Six buffer bottles stand in a tray on this deck, directly above a laboratory cabinet's electrics. Axes in mm: x right seen from behind, y forward from the cabinet's back, z up from the bench.
- The tray's three bearers stand at z 531, along y 56 to 336, at x -146, 4 and 154. They bring 100 N.
- Side walls: inner faces at x -254.5 and 263, M4 clearance holes at y 50 and 310, z 520.
- Rear panel: inner face at y 1.2, M4 clearance holes at x -199 and 186, z 521.
- Front panel: inner face at y 370. Its side flanges reach back to y 354 and up to z 525.
- The right wall's rear post passes the deck at x 248 to 265, y 1.2 to 3.2.
- Liquid that gets past the tray must not find a hole above the electrics.
- Build 600 a year, without press dies.

A flat 2 mm sheet would be strong enough but would sag. With 100 N in the middle of a 517 mm span it bends 100 × 517³ / (48 × 210,000 × 246) = 5.6 mm. The front and rear flanges, 18 mm deep, have 2 × 972 mm⁴ between them and bring that to about 0.7 mm.

All four flanges turn down. The top stays flat for the bearers, and every screw enters below it, so only its corners and edges could let liquid through. If the sheet stopped at the bends, each corner would have an L-shaped opening, 5 mm wide and 20 mm long on each side, through which a spill would drip into the electrics. In the corners the sheet therefore runs on to 1 mm from the walls, panels and post, with relief slots 2 mm wide beside the flanges. Silicone sealant closes these gaps and the deck's edges as the panels go on. It is a neutral-cure grade, because the acetic kind corrodes steel. Whoever takes the rear panel off must cut its bead and lay a new one. M4 threads are tapped in collars drawn inwards from the flanges, 3.7 mm long, because nuts could not be reached once the cabinet is closed.

The flanges stop 20 mm short of the corners. At the front, that leaves 4 mm to the front panel's own flanges, and the sheet's corners lie 4 mm above them. At the rear, the notched corner lets the right wall's post pass with 1 mm to spare, or 0.6 mm at the bend that joins the post to the wall.

The part is DC01 steel, turret-punched with standard tools, folded and powder coated.

CAD program (FreeCAD, mm):

```python
"""Deck. x and y are the brief's; z = 0 is the underside of the sheet, 529 above the bench."""

import math

import FreeCAD as App
import Part
from FreeCAD import Vector

GAUGE, SKIN = 2, 1.2  # sheet of the deck, side walls and front panel; the rear panel's
LEFT = -256.5
RIGHT = 265
DEPTH = 372
IN_LEFT, IN_RIGHT, IN_FRONT = LEFT + GAUGE, RIGHT - GAUGE, DEPTH - GAUGE
LIP = 18  # chassis flanges
DRAWN = {3: 1.3, 4: 1.7}
DECK_Z = 529
DECK_SCREWS = [(y, DECK_Z - 9) for y in (50, 310)]
PANEL_SCREWS = [(-199, 521), (186, 521), (-250, 397), (258, 288)]
SETBACK = 2.5 * GAUGE  # sheet edge in the reliefs, from the flange's outer face
POST = 248  # where the right wall's rear post ends
RELIEF, GAP = 2, 1  # slots beside the flanges; from the sheet's corners to the walls, panels and post. Sealant closes both


def collars(body, d, places, way):
    """Threads in collars that are drawn out of the sheet, from each place along way."""
    rims = [Part.makeCylinder(d / 2 + GAUGE / 2, DRAWN[d], at + way * GAUGE, way) for at in places]
    bores = [Part.makeCylinder(d / 2, GAUGE + DRAWN[d], at, way) for at in places]
    return body.fuse(rims).cut(bores)


def flange(side, at, span, height, t=GAUGE):
    """A flange bent down from a sheet on z = 0, with the strip that joins it to the sheet; its outer face lies at x or y = at."""
    sign = 1 if side[0] == "+" else -1
    if side[1] == "x":
        out, along = Vector(sign, 0, 0), Vector(0, 1, 0)
        origin = Vector(at, span[0], t)
    else:
        out, along = Vector(0, sign, 0), Vector(1, 0, 0)
        origin = Vector(span[0], at, t)

    def point(x, y):
        return origin + out * x + Vector(0, 0, -y)

    def bend(radius):
        """Start, middle and end of a quarter turn, from the sheet to the flange."""
        c = 2 * t
        m = radius * math.sqrt(0.5)
        return point(-c, c - radius), point(-c + m, c - m), point(-c + radius, c)

    outer, inner = bend(2 * t), bend(t)
    top, bottom = point(-SETBACK, 0), point(-SETBACK, t)
    tip_out, tip_in = point(0, height), point(-t, height)
    section = Part.Wire([
        Part.LineSegment(top, outer[0]).toShape(),
        Part.Arc(*outer).toShape(),
        Part.LineSegment(outer[2], tip_out).toShape(),
        Part.LineSegment(tip_out, tip_in).toShape(),
        Part.LineSegment(tip_in, inner[2]).toShape(),
        Part.Arc(*reversed(inner)).toShape(),
        Part.LineSegment(inner[0], bottom).toShape(),
        Part.LineSegment(bottom, top).toShape(),
    ])
    return Part.Face(section).extrude(along * (span[1] - span[0]))


deck = Part.makeBox(
    IN_RIGHT - IN_LEFT - 2 * SETBACK,
    IN_FRONT - SKIN - 2 * SETBACK,
    GAUGE,
    Vector(IN_LEFT + SETBACK, SKIN + SETBACK, 0),
)
flanges = []
for side, y in (("-y", SKIN), ("+y", IN_FRONT)):
    flanges.append(flange(side, y, (IN_LEFT + 20, IN_RIGHT - 20), LIP))
for side, x in (("-x", IN_LEFT), ("+x", IN_RIGHT)):
    flanges.append(flange(side, x, (SKIN + 20, IN_FRONT - 20), LIP))
corner = 20 - RELIEF - GAP
corners = [
    Part.makeBox(corner, corner, GAUGE, Vector(x, y, 0))
    for x in (IN_LEFT + GAP, IN_RIGHT - GAP - corner)
    for y in (SKIN + GAP, IN_FRONT - GAP - corner)
]
post_room = Part.makeBox(IN_RIGHT - POST + GAP, GAUGE + GAP, GAUGE, Vector(POST - GAP, SKIN, 0))
deck = deck.fuse(flanges + corners).cut(post_room).removeSplitter()

for x, way in ((IN_LEFT, 1), (IN_RIGHT, -1)):
    deck = collars(deck, 4, [Vector(x, y, z - DECK_Z) for y, z in DECK_SCREWS], Vector(way, 0, 0))
deck = collars(deck, 4, [Vector(x, SKIN, z - DECK_Z) for x, z in PANEL_SCREWS[:2]], Vector(0, 1, 0))

result = deck.removeSplitter()
Part.show(result)
```
